Two steel guide pins, 0.7 mm in diameter and 4.6 mm apart, stand in a fibre ferrule and must not slip out either way when a plug is mated or drawn off. Behind the ferrule's rear face, 7 x 3 mm, each pin has a neck 0.4 in diameter and 0.35 long, then its full diameter again. Between the pins a row of fibres 3 mm wide leaves the same face at mid-height; they are already glued in when this part is fitted. A clip behind it passes on the plug's push of up to 11.8 N; a ledge on the clip reaches forward under this part, 0.05 below the ferrule's lower edge. Make 100,000 a year.

The fibres can't be threaded through a hole once they are glued, so every opening has to be open at one edge. That gives a flat comb that slides on across the ferrule's face.

I blank it from hard 301 spring strip in one stroke and tumble off the burrs. At 0.3 thick it fits the 0.35 necks with 0.05 of play. The two pin slots are 0.48 wide: they pass the 0.4 neck, and the 0.7 pin overlaps them by 0.11 on each side. They end at mid-height, so the part comes to rest with the pins centred. It slides on from below, open edge first, and the clip's ledge then keeps it from sliding off again: it can sink only 0.05 below centre.

The middle slot is 3.2 wide, for the 3 mm row of fibres, and reaches 0.4 below mid-height. Between it and each pin slot a prong of 0.46 is left, wider than the strip is thick. The outline is the ferrule's own 7 x 3.

The part in CadQuery (millimetres):

```python
"""Pin keeper."""

import cadquery as cq

MT_SHOULDER = (2, 7, 3)
PIN_PITCH = 4.6
KEEPER = 0.3
PIN_SLOT = 0.48
RIBBON_SLOT = (1.6, -0.4)

ribbon = (
    cq.Workplane("XY", origin=(0, RIBBON_SLOT[1], 0))
    .box(2 * RIBBON_SLOT[0], 3 - RIBBON_SLOT[1], KEEPER, centered=(True, False, False))
    .edges("|Z")
    .fillet(0.2)
)

pins = (
    cq.Workplane("XY", origin=(0, 1.5, 0))
    .rarray(PIN_PITCH, 1, 2, 1)
    .slot2D(3 + PIN_SLOT, PIN_SLOT, 90)
    .extrude(KEEPER)
)

keeper = (
    cq.Workplane("XY")
    .box(*MT_SHOULDER[1:], KEEPER, centered=(True, True, False))
    .edges("|Z")
    .fillet(0.3)
    .cut(ribbon)
    .cut(pins)
)

result = keeper
```
